This part joins a weather vane's mast to its roof mount and lets the installer set the mast plumb.

Measure from the centre of the clamp bolt, an M8 along y. Two brackets, shaped as slices of a 46 mm ball, close on the part at y = -3 and y = 12 with 12.5 kN. Their friction on it (0.2) must hold 36 N m about the bolt. With the bolt slack, the part swings at least 45 degrees each way; the front legs, 18 mm thick, leave the ball sideways 11 to 16 mm below its centre.

The mast points up. Its 20 mm shoulder stands 107 mm above the bolt. Below that is a spigot, 15.9 mm across and 50 mm long, with a 1 mm corner radius at the shoulder and a 4 mm cross hole along y, 30 mm down. An ornamental collar with a 20.5 mm bore and a 24 mm end rests around the shoulder.

The gust acts as 84 N, 433 mm above the bolt. Outdoors; 400 a year.

The clamp decides the lower end: a disc 15 mm thick, milled on both faces. I sink each face 1.5 mm inside a 26 mm circle so that it grips at its rim. The mean radii are then 18.3 and 16.5 mm, and the faces hold 0.2 x 12,500 x 0.0349 = 87 N m when new.

Above the disc stands a base collar 34 mm across, then a 23 mm shank. The pockets beside the disc have a radius of 25.5 mm, 2.5 mm more than the 46 mm ball, because their 1.5 mm corners use up part of that at the floor. The front bracket's rim, 22.8 mm in radius at y = -3, lies 1.2 mm from the corner, and the 9 mm bolt hole lets it shift 0.5 mm. A radius of 24.5 mm would leave only 0.2 mm there, and the rim could ride up on the corner and not seat flat. The rear bracket's rim is smaller and needs less, but one radius serves both pockets.

I sand cast it in A356, lying down, and leave it as cast. In the bored shank, 32 N m over 915 mm³ gives 35 MPa, and I estimate 55 in the neck's corners, against a yield of 85.

The spigot goes into a 16 mm bore, 52 mm deep, with 0.1 mm left for epoxy. The bore's mouth is chamfered 1 mm to clear the mast's corner radius. A 4 mm hole through the rear wall alone takes a spring pin.

CAD program (CadQuery, mm):

```python
"""Mast foot."""

from math import radians, tan
import cadquery as cq

SLOPE = 0.05  # draft of shoulders and ends, as rise over run
POINT = 118  # drill point
CLUTCH_Z = 79
LOWER_STEP_Z = 186
BALL_R = 23
FRONT_FACE_Y, REAR_FACE_Y = -3, 12  # the front slice is the thicker, for its blind thread
RELIEF_R, RELIEF_CORNER = 25.5, 1.5  # room for the brackets beside the disc; the front one's rim must stay off the corner
RECESS_D = 26  # the disc's milled faces grip at their rims only
BOLT_HOLE_D = 9
LOWER_D = 23
BASE_COLLAR_D, BASE_COLLAR_LOW, BASE_COLLAR_TOP, BASE_COLLAR_EDGE, BASE_COLLAR_ROOT = 34, 15, 28, 3, 2
SPIGOT_D, SPIGOT_L, SPIGOT_CORNER = 16, 50, 1
CROSS_PIN_D = 4
CROSS_PIN_DROP = 30
FOOT_TOP = LOWER_STEP_Z - CLUTCH_Z
SPIGOT_HOLE_L = SPIGOT_L + 2


def point_length(d):
    return d / 2 / tan(radians(POINT / 2))


def relief(floor, radius):
    """A round pocket with a rounded corner, from its floor outwards."""
    return (
        floor.circle(radius).extrude(BALL_R)
        .faces(cq.selectors.NearestToPointSelector(floor.plane.origin.toTuple()))
        .edges().fillet(RELIEF_CORNER)
    )


def clutch_faces(depth=0):
    return (
        cq.Workplane("XZ", origin=(0, FRONT_FACE_Y + depth, 0)),
        cq.Workplane("ZX", origin=(0, REAR_FACE_Y - depth, 0)),
    )


def mast_foot_body():
    """Clutch disc, base collar and shank, about the clutch bolt."""
    collar_r, shank_r = BASE_COLLAR_D / 2, LOWER_D / 2
    edge = (collar_r, BASE_COLLAR_TOP)
    root = (shank_r, BASE_COLLAR_TOP + SLOPE * (collar_r - shank_r))
    side = (
        cq.Sketch()
        .polygon([(0, 0), (collar_r, BASE_COLLAR_LOW), edge, root,
                  (shank_r, FOOT_TOP), (0, FOOT_TOP), (0, 0)])
        .vertices(cq.selectors.NearestToPointSelector((*edge, 0))).fillet(BASE_COLLAR_EDGE)
        .reset()
        .vertices(cq.selectors.NearestToPointSelector((*root, 0))).fillet(BASE_COLLAR_ROOT)
        .reset()
    )
    shank = cq.Workplane("XZ").placeSketch(side).revolve(360, (0, 0, 0), (0, 1, 0))
    return cq.Workplane("XZ").sphere(BALL_R).union(shank)


foot = mast_foot_body()
for face in clutch_faces():
    foot = foot.cut(relief(face, RELIEF_R))
for face in clutch_faces(RELIEF_CORNER):
    foot = foot.cut(relief(face, RECESS_D / 2))

bolt_hole = cq.Workplane("XZ").circle(BOLT_HOLE_D / 2).extrude(BALL_R, both=True)

# drilled from the top, with the drill's point and a chamfered mouth
spigot_hole = (
    cq.Workplane("XZ")
    .polyline([
        (0, FOOT_TOP),
        (SPIGOT_D / 2 + SPIGOT_CORNER, FOOT_TOP),
        (SPIGOT_D / 2, FOOT_TOP - SPIGOT_CORNER),
        (SPIGOT_D / 2, FOOT_TOP - SPIGOT_HOLE_L),
        (0, FOOT_TOP - SPIGOT_HOLE_L - point_length(SPIGOT_D)),
    ])
    .close()
    .revolve(360, (0, 0, 0), (0, 1, 0))
)

cross_pin_hole = (
    cq.Workplane("ZX", origin=(0, 0, FOOT_TOP - CROSS_PIN_DROP))
    .circle(CROSS_PIN_D / 2)
    .extrude(LOWER_D)
)

result = foot.cut(bolt_hole).cut(spigot_hole).cut(cross_pin_hole)
```
